Users lock a vacuum cleaner's filter frame under the lid with two of these handles, by hand, often with ash on their fingers. Datum: the pivot; "in" is toward the tank's axis.

- Pivot: a 3 mm pin, fast in two lugs of the frame that stand 19.8 mm apart.
- Lid: a plate from 1.4 mm in to 1.4 mm out, with a window 20 mm wide. The window's sill is 23 mm above the pivot and its top 33 mm. The handle hangs the frame on this sill.
- Frame: a rib begins 9.7 mm in from the pivot, its lower edge 1.25 mm above it. The handle should click shut on it, whether or not the filter's soft seal pushes.
- Load: 50 N, straight down on the pivot.
- Room: the tank's wall is 30 mm out from the pivot.

The yearly number is 120,000.

Hook, grip and spring are wanted in one piece, so the handle is moulded in PA6, which is tough and springy.

The hook reaches in through the window and rests on the sill straight above the pivot. The load then has no lever to swing the handle open. A nib drops 0.8 mm behind the sill as a further catch. The neck passes outside the plate, 3 mm thick and 19 mm wide. Its middle is 3.1 mm off the line of pull, so 50 N give 50 x 3.1/28.5 = 5.4 MPa in bending.

The click comes from a separate finger, 1.2 mm thick, that curves from the lower part round under the pivot. The 3 mm bump at its end reaches 0.7 mm past the rib's face and snaps under its edge. As it acts on the frame itself, the seal has no part in it.

A tail, 27 mm down and out to 12.5 mm, is the grip. The pivot hole is 3.25 mm. The mould parts in the middle plane and needs no slides.

CAD program (FreeCAD, mm):

```python
"""Filter handle. Its hook, straight over the pivot at its origin, ramps the frame up against the lid. A spring finger clicks it shut on the frame, whatever the seal does"""

import math
import FreeCAD as App
import Part
from FreeCAD import Vector

PLAY = 0.3
DRAFT = 0.7
SLIGHT = 0.55
LOOSE = 3.25
SILL = 311
GRIP_PIN = (119.3, 288)
GRIP_HALF = 9.5
DETENT, CLICK_R, CLICK, CLICK_BUMP, CLICK_T = 0.8, 9.7, 0.7, 3, 1.2  # a filter handle's nib, and the bump of its spring finger


def tan(angle):
    return math.tan(math.radians(angle))


def inset(points, t):
    """The same run of corners, t further to its left."""
    run = [Vector(*p[:2]) for p in points]
    ways = [(b - a).normalize() for a, b in zip(run, run[1:])]
    moved = []
    for p, at, a, b in zip(points, run, ways[:1] + ways, ways + ways[-1:]):
        at = at + Vector(-a.y - b.y, a.x + b.x, 0) * (t / (1 + a.dot(b)))
        moved.append((at.x, at.y, *(r and max(r - t * math.copysign(1, a.cross(b).z), 0.1) for r in p[2:])))
    return moved


def band(points, t):
    return points + inset(points, t)[::-1]


def across(p, height=0):
    """Its x runs out, away from the tank's axis, its y up."""
    return Vector(-height, -p.x, p.y)


def outline(points, height=0):
    """A closed wire through the corners, each rounded by its third number."""
    run = [Vector(*p[:2]) for p in points]
    edges = []
    for i, (p, at) in enumerate(zip(points, run)):
        r = p[2] if len(p) > 2 else 0
        back = (run[i - 1] - at).normalize()
        ahead = (run[(i + 1) % len(run)] - at).normalize()
        half = back.getAngle(ahead) / 2
        reach = r / math.tan(half)
        start = across(at + back * reach, height)
        if i:
            edges.append(Part.LineSegment(last, start).toShape())
        else:
            first = start
        last = start
        if r:
            middle = across(at + (back + ahead).normalize() * (r / math.sin(half) - r), height)
            last = across(at + ahead * reach, height)
            edges.append(Part.Arc(start, middle, last).toShape())
    edges.append(Part.LineSegment(last, first).toShape())
    return Part.Wire(edges)


def pad(shape, length, draft):
    """Extrudes counterclockwise corners, narrowing by the draft."""
    end = inset(shape[-1:] + shape + shape[:1], length * tan(draft))[1:-1]
    return Part.makeLoft([outline(shape), outline(end, length)], True, True)


def post(d, length, draft, x=0):
    """A round boss or hole, d across where it starts."""
    return Part.makeCone(d / 2, d / 2 - length * tan(draft), length, Vector(0, -x, 0), Vector(-1, 0, 0))


out = CLICK_R - PLAY
finger = band([(-out, 0), (-out, -out, out - 0.1), (5.5, -out)], CLICK_T)
hook = SILL - GRIP_PIN[1]
nib = [(-8, hook + 3.2, 0.5), (-8, hook + 1.9, 0.5), (-3.2, hook - DETENT), (-2.7, hook - DETENT), (-1.8, hook)]
side = [(-3.6, -3.6, 3), (1, -3.6, 1), (9.7, -27, 1), (12.5, -26, 1), (4.6, -3, 1), (4.6, hook + 3.2, 2), *nib, (1.6, hook, 0.3), (1.6, 5, 1), (-3.6, 3, 2)]
handle = (
    pad(side, GRIP_HALF, DRAFT)
    .fuse(pad(finger, GRIP_HALF, SLIGHT))
    .fuse(post(CLICK_BUMP, GRIP_HALF, SLIGHT, CLICK_BUMP / 2 - CLICK_R - CLICK))
    .cut(post(LOOSE, GRIP_HALF, -SLIGHT))
    .removeSplitter()
)
handle = handle.fuse(handle.mirror(Vector(0, 0, 0), Vector(1, 0, 0))).removeSplitter()

result = handle
Part.show(result)
```
